In each trolley of an overhead carrier, this beam joins two side plates and carries a swivel on top. From its centre, the plates' inner faces are at ±124 mm. Each plate has a 25 mm bore on the beam's axis and three M10 screws on a 54 mm circle, one of them straight below the axis. Each plate hangs from a wheel on its inner side, 50 mm out from the beam's centre. An upright 30 mm pin is pressed through the middle, with its 40 mm head below. A thrust bearing, 30 × 47 mm, sits 30 mm above centre and brings 4.9 kN down. One trolley in four also hangs a current collector from M8 bolts at ±37 mm, 30 mm below centre. Where drive chains pass, 97 mm out, nothing may stand more than 48 mm from the axis. Yearly need: 160.

The beam is loaded in the middle, and the wheels set the levers. In the middle it bends under 2,450 N × 50 mm = 123 N m; at each plate the wheel's offset bends it the other way, by 2,450 N × 74 mm = 181 N m. Round bar of 76 mm in 6061-T6 sees about 7 MPa in the middle, with flats and bore taken out, and about 4 MPa at its round ends. The screw circle sets the diameter, since it leaves 6 mm outside each M10 thread. The chains still clear by 10 mm.

Both ends are turned with 25 mm pilots, 10 mm long, which locate the plates and carry the weight. The screws hold the plates against the 181 N m. It tips them about the beam's lower edge, 51.5 mm below the two upper screws, and pulls each of these with 181 N m / (2 × 51.5 mm) = 1.8 kN, far below an M10's clamping force. Flats 60 mm apart are milled over the middle 100 mm. The upper one is 46.6 mm wide and seats the thrust bearing; the lower one takes the pin's head and the collector. Every piece gets the collector's threads, so all four are alike.

CAD program (FreeCAD, mm):

```python
"""Crosshead."""

import math

import FreeCAD as App
import Part
from FreeCAD import Vector

X = Vector(1, 0, 0)
Z = Vector(0, 0, 1)
BOTH = (-1, 1)
PITCH = {3: 0.5, 4: 0.7, 5: 0.8, 6: 1, 8: 1.25, 10: 1.5, 12: 1.75, 16: 2}  # ISO 261, coarse


def ring_of(pcd, angles):
    return [(pcd / 2 * math.cos(math.radians(a)), pcd / 2 * math.sin(math.radians(a))) for a in angles]


EDGE = 0.5  # lead-in chamfers
RUN_PLAY = 0.05
CHEEK_X = 124
CROSSHEAD_D, CROSSHEAD_FLAT, CROSSHEAD_FLAT_L, PILOT_D, PILOT_L = 76, 30, 100, 25, 10
CROSSHEAD_SCREWS = ring_of(54, (30, 150, 270))
SWIVEL_D = 30
COLLECTOR_BOLT_X = 37
CROSSHEAD_END_HOLES = [(Vector(a * CHEEK_X, y, z), X * a, 10, 22) for a in BOTH for y, z in CROSSHEAD_SCREWS]
CROSSHEAD_FOOT_HOLES = [(Vector(a * COLLECTOR_BOLT_X, 0, -CROSSHEAD_FLAT), Z * -1, 8, 17) for a in BOTH]


def block(x0, x1, y0, y1, z0, z1):
    corner = Vector(min(x0, x1), min(y0, y1), min(z0, z1))
    return Part.makeBox(abs(x1 - x0), abs(y1 - y0), abs(z1 - z0), corner)


def drilled_depth(d, depth):
    """How deep the drill's full diameter goes: past a blind thread by three pitches."""
    return depth + 3 * PITCH[d]


def drill(shape, holes):
    for at, out, d, depth in holes:
        core, deep = (d - PITCH[d]) / 2, drilled_depth(d, depth)
        into = out * -1
        thread = Part.makeCylinder(d / 2, depth, at, into)
        pilot_hole = Part.makeCylinder(core, deep, at, into)
        tip = Part.makeCone(core, 0, 0.6 * core, at + into * deep, into)
        shape = shape.cut(thread.fuse(pilot_hole).fuse(tip))
    return shape


def lead_in(shape, at, out, d):
    """Chamfers the mouth of a bore."""
    return shape.cut(Part.makeCone(d / 2 + EDGE, d / 2 - EDGE, 2 * EDGE, at, out * -1))


def make_crosshead():
    end_x = CHEEK_X + PILOT_L
    pilot = Part.makeCylinder((PILOT_D - RUN_PLAY) / 2, 2 * end_x, Vector(-end_x, 0, 0), X)
    pilot = pilot.makeChamfer(EDGE, [e for e in pilot.Edges if isinstance(e.Curve, Part.Circle)])
    head = Part.makeCylinder(CROSSHEAD_D / 2, 2 * CHEEK_X, Vector(-CHEEK_X, 0, 0), X)
    head = head.fuse(pilot).removeSplitter()
    for b in BOTH:
        head = head.cut(block(-CROSSHEAD_FLAT_L / 2, CROSSHEAD_FLAT_L / 2, -CROSSHEAD_D, CROSSHEAD_D,
                              b * CROSSHEAD_FLAT, b * CROSSHEAD_D))
    head = head.cut(Part.makeCylinder(SWIVEL_D / 2, CROSSHEAD_D, Vector(0, 0, -CROSSHEAD_D / 2)))
    head = lead_in(head, Vector(0, 0, -CROSSHEAD_FLAT), Z * -1, SWIVEL_D)
    head = drill(head, CROSSHEAD_END_HOLES + CROSSHEAD_FOOT_HOLES)
    return head.removeSplitter()


result = make_crosshead()
Part.show(result)
```
